Between a robot's tool flange and the plate that carries an 11 kg laser head, a spacer is needed. Take the flange's face as datum. The flange is 124.96 mm across, with six M8 threads 16 deep on a 100 mm circle and an 8 mm dowel at (0, 50) standing 11 proud. Its rim is free for 15 mm behind the face; there a fixed guard of 150 mm diameter begins. The plate lies 42 mm ahead and is held by four M6 screws at (±20, ±22) and two 6 mm dowels at (0, −44) and (0, 35). The head must return to its place after removal. It swings at the end of a long arm, so mass counts. One goes on each of 400 robots a year.

Mass at the end of the arm loads every axis, so this is 6061-T6: about 1.4 kg, where steel would be three times that. All its main faces are round, so it is turned and then drilled.

A skirt 13 mm long, bored to 125, slips over the flange's rim and centres the head. It stops 2 mm short of the guard, and at 148 outside it stays within the guard's size. As the skirt sets the centre, the flange's dowel only sets the angle, and its hole can be 8.04, which forgives scatter in the dowel's radius.

Ahead of the flange the body narrows to 120. The M8 heads sink in 14 mm pockets with seats at 22, so M8 × 35 screws reach 13 mm into the flange and the plate lies flat over them. A 32 mm bore takes out weight. The M6 threads are 16 deep and the dowel holes are reamed.

The model, in OpenSCAD:

```openscad
// Head adapter.

$fn = 96;

FLANGE_X = 170;
PITCH = 1;        // M6
CLEARANCE = 9;    // M8
SLIP = 0.04;
FLANGE_D = 125;
FLANGE_CIRCLE = 100;
FLANGE_DOWEL = 8;
ADAPTER_X = [157, 180, 212];
ADAPTER_D = [148, 120];
ADAPTER_Z = [for (x = ADAPTER_X) x - FLANGE_X];
BORE_D = 32;
EDGE = 1;         // lead-in on each outer corner
SEAT_Z = 22;
SEAT_D = 14;
BRACKET_DOWELS = [[0, -44], [0, 35]];

POINT = tan(90 - 140 / 2) / 2;  // length of a drill's point, in diameters
eps = 0.01;

// A drilled hole down from z = 0, its point below the full depth
module drilled(d, depth) {
    rotate_extrude()
        polygon([[0, -depth - POINT * d], [d / 2, -depth], [d / 2, eps], [0, eps]]);
}

// A threaded hole at its major diameter, with the tap drill running on below
module tapped(d, depth, pitch) {
    drilled(d - pitch, depth + 3 * pitch);
    translate([0, 0, -depth])
        cylinder(d = d, h = depth + eps);
}

module head_adapter() {
    r = ADAPTER_D[0] / 2;
    s = ADAPTER_D[1] / 2;
    f = FLANGE_D / 2;
    b = BORE_D / 2;
    z = ADAPTER_Z;
    rotate_extrude($fn = 240)
        polygon([
            [r - EDGE, z[0]], [r, z[0] + EDGE],
            [r, z[1] - EDGE], [r - EDGE, z[1]],
            [s, z[1]],
            [s, z[2] - EDGE], [s - EDGE, z[2]],
            [b + EDGE, z[2]], [b, z[2] - EDGE],
            [b, EDGE], [b + EDGE, 0],
            [f, 0],
            [f, z[0] + EDGE], [f + EDGE, z[0]]
        ]);
}

difference() {
    head_adapter();

    // bracket threads
    for (x = [-20, 20], y = [-22, 22])
        translate([x, y, ADAPTER_Z[2]])
            tapped(6, 16, PITCH);

    // screw seats and screw holes
    for (k = [0:5])
        rotate([0, 0, 60 * k])
            translate([FLANGE_CIRCLE / 2, 0, SEAT_Z]) {
                cylinder(d = SEAT_D, h = ADAPTER_Z[2] - 21.5);
                drilled(CLEARANCE, 22.5);
            }

    // dowel hole
    translate([0, FLANGE_CIRCLE / 2, ADAPTER_Z[2]])
        drilled(FLANGE_DOWEL + SLIP, ADAPTER_Z[2] + 2);

    // bracket dowel holes
    for (p = BRACKET_DOWELS)
        translate([p[0], p[1], ADAPTER_Z[2]])
            drilled(6, 9);
}
```
